In a honey press, a screw pushes on a loose plate that lies on the comb. This part sits in the plate's middle and receives the screw.

- Screw tip: 15 mm diameter, plain for 40 mm, ending in a blunt 118 degree cone with a 4 mm flat. It turns under load.
- The tip may come down 20 mm off centre and has to find its way in unaided.
- Plate: 4 mm thick, with a 22.5 mm hole in a flat area 34 mm across. Outside the flat it falls away, by 1.8 mm at 25 mm from the centre. There is 8 mm of room below it. The part is welded in.
- Thrust 4 kN, at most 5.5 kN.
- It keeps the plate within 2 degrees of square to the screw.
- The user lifts the plate out of sticky wax by this part, with fingers.
- Oil from the tip mustn't reach the honey.
- 3,000 a year; food contact.

Everything comes from one 304 bar of 50 mm, turned in two set-ups. The top is a funnel 48 mm wide, which catches the tip up to 22 mm off centre. Below it a 15.5 mm bore, 17 mm long, holds the tip with 0.5 mm of play, so the plate tilts by less than 2 degrees.

The seat is simply the drill's 118 degree point. It matches the tip's cone over about 164 mm², or 24 MPa at 4 kN. The floor is closed, 3 mm thick at its thinnest, and keeps oil and wear out of the honey.

A 22 mm stub passes through the plate and ends 7.5 mm below it, inside the room given. The 26 mm shoulder takes the thrust, so the welds only hold the part in place. The funnel's outside is a 50 mm brim with almost 20 mm beneath its edge, enough for fingertips to pull on.

CAD program (OpenSCAD, mm):

```openscad
// Socket.

$fn = 96;

POINT = 118;
POINT_SLOPE = tan(90 - POINT / 2);
SOCKET_D = 26;
SOCKET_H = 32;
SOCKET_BORE = 15.5;
SOCKET_FLOOR = 3;
STUB_D = 22;
STUB_L = 11.5;  // goes through the plate, up to the shoulder that bears on it
BRIM_D = 50;
BRIM_T = 2.5;
FUNNEL_D = 48;
FUNNEL_ANGLE = 25;
FUNNEL_SLOPE = tan(FUNNEL_ANGLE);
NECK_Z = SOCKET_H - BRIM_T - (BRIM_D - SOCKET_D) / 2 * FUNNEL_SLOPE;
FUNNEL_H = (FUNNEL_D - SOCKET_BORE) / 2 * FUNNEL_SLOPE;

stub = STUB_D / 2;
neck = SOCKET_D / 2;
brim = BRIM_D / 2;
bore = SOCKET_BORE / 2;

module socket() {
    rotate_extrude()
        polygon([
            [0, 0], [stub, 0], [stub, STUB_L], [neck, STUB_L], [neck, NECK_Z],
            [brim, SOCKET_H - BRIM_T], [brim, SOCKET_H],
            [FUNNEL_D / 2, SOCKET_H], [bore, SOCKET_H - FUNNEL_H],
            [bore, SOCKET_FLOOR + bore * POINT_SLOPE], [0, SOCKET_FLOOR],
        ]);
}

socket();
```
